The fixed end of a strong compression spring rests on this pin, outside a mechanism with two steel frames. The frames are 3.04 mm thick with inner faces 66 mm apart, and each has a 12 mm hole for the pin. From the left frame's outer face, the spring's centre line lies 22.5 mm further out. The spring's seat is a disc 38 mm across with a slotted rod, 6.35 mm thick, through its middle; the rod's slot is 12.2 mm wide and slides over the pin. The load swings between 490 and 1940 N at each of 10,000 operations. The pin must not creep sideways. 3,000 a year.

The pin is a cantilever beyond the left frame, loaded anew at each operation, so the place where it leaves that frame decides the design.

- There 1940 N × 22.5 mm = 44 Nm. A plain 12 mm section of 170 mm³ sees about 257 MPa, which hardened 42CrMo4 stands repeatedly.
- A clip groove at that place would cut the diameter to 9 mm and raise the stress to about 610 MPa, before any notch effect. Both grooves therefore sit at the right frame, one on each side of its sheet, where they hold the pin lengthwise.
- The pin ends 19 mm beyond the spring's centre line, so it supports the 38 mm seat over its whole width.

The grooves are turned, the pin is hardened, and centreless grinding brings it to 11.97 mm. One diameter throughout lets it slide in from the left.

The part in CadQuery (millimetres):

```python
"""Anchor pin, along z: the origin lies midway between the frames, and the left frame and the spring are toward -z."""

import cadquery as cq

GA11 = 3.04
RUN = 0.03  # a ground pin is so far under its reamed bore
CLIP = {3.2: (7, 0.6), 4: (9, 0.7), 5: (11, 0.7), 6: (12, 0.7), 7: (14, 0.9), 8: (16, 1), 9: (18.5, 1.1)}  # DIN 6799, by groove
FRAME_IN = 33
FRAME_X = FRAME_IN + GA11
SPRING_X = -58.5
ANCHOR_CLIPS = (FRAME_IN - 1.2, FRAME_X + 0.05)


def groove(d, at):
    """The ring to cut from a turned piece so that it takes an E-clip."""
    return cq.Workplane("XY", origin=(0, 0, at)).circle(d).circle(d / 2).extrude(CLIP[d][1] + 0.05)


start = SPRING_X - 19

# Both ends are chamfered.
result = (
    cq.Workplane("XY", origin=(0, 0, start))
    .circle((12 - RUN) / 2)
    .extrude(40 - start)
    .edges("%CIRCLE")
    .chamfer(0.3)
)

for x in ANCHOR_CLIPS:
    result = result.cut(groove(9, x))
```
